A robot stands on a square welded column, open inside. Each of the column's four walls needs a stiffener at its middle, on the inner face.

- Wall: 565 wide, 380 high, 15 thick, between a foot plate and a top plate, each 27 thick.
- Both plates have a 280 mm hole on the column's axis, 275 from the wall's inner face. It must stay open.
- When the robot stops hard, one wall is pressed with about 225 kN and the opposite one pulled with nearly as much.
- The top plate goes on last; after that the inside is reached only through the holes.
- 160 a year, painted with the column.

The wall alone bears the load easily: 225,000 / (565 × 15) = 27 MPa. The rib is there to keep a flat wall from bowing and to back up the two plates inward of it.

So it is deepest where it meets the plates, 120, and has a waist of 60 over the middle third. The hole's edge lies 135 from the wall, which leaves 15 clear. The rib is 380 high, as the wall is, so the top plate rests on both.

I cut it by laser from 12 mm S355. The outline is the same upside down, so it can't be fitted wrongly. It is welded to the wall and the foot plate while the column is still open. Its upper end only bears against the top plate, since welding it through the 280 hole would be awkward.

The part in CadQuery (millimetres):

```python
"""Riser rib, drawn lying flat: x = 0 is the wall's inner face, y = 0 the top of the foot plate, and y points up the column."""

import cadquery as cq

RISER_WALL_H = 380
RIB_L = 120
RIB_T = 12

rib = (
    cq.Workplane("XY")
    .polyline(
        [
            (0, 0),
            (RIB_L, 0),
            (RIB_L / 2, RISER_WALL_H / 3),
            (RIB_L / 2, 2 * RISER_WALL_H / 3),
            (RIB_L, RISER_WALL_H),
            (0, RISER_WALL_H),
        ]
    )
    .close()
    .extrude(RIB_T / 2, both=True)
)

result = rib
```
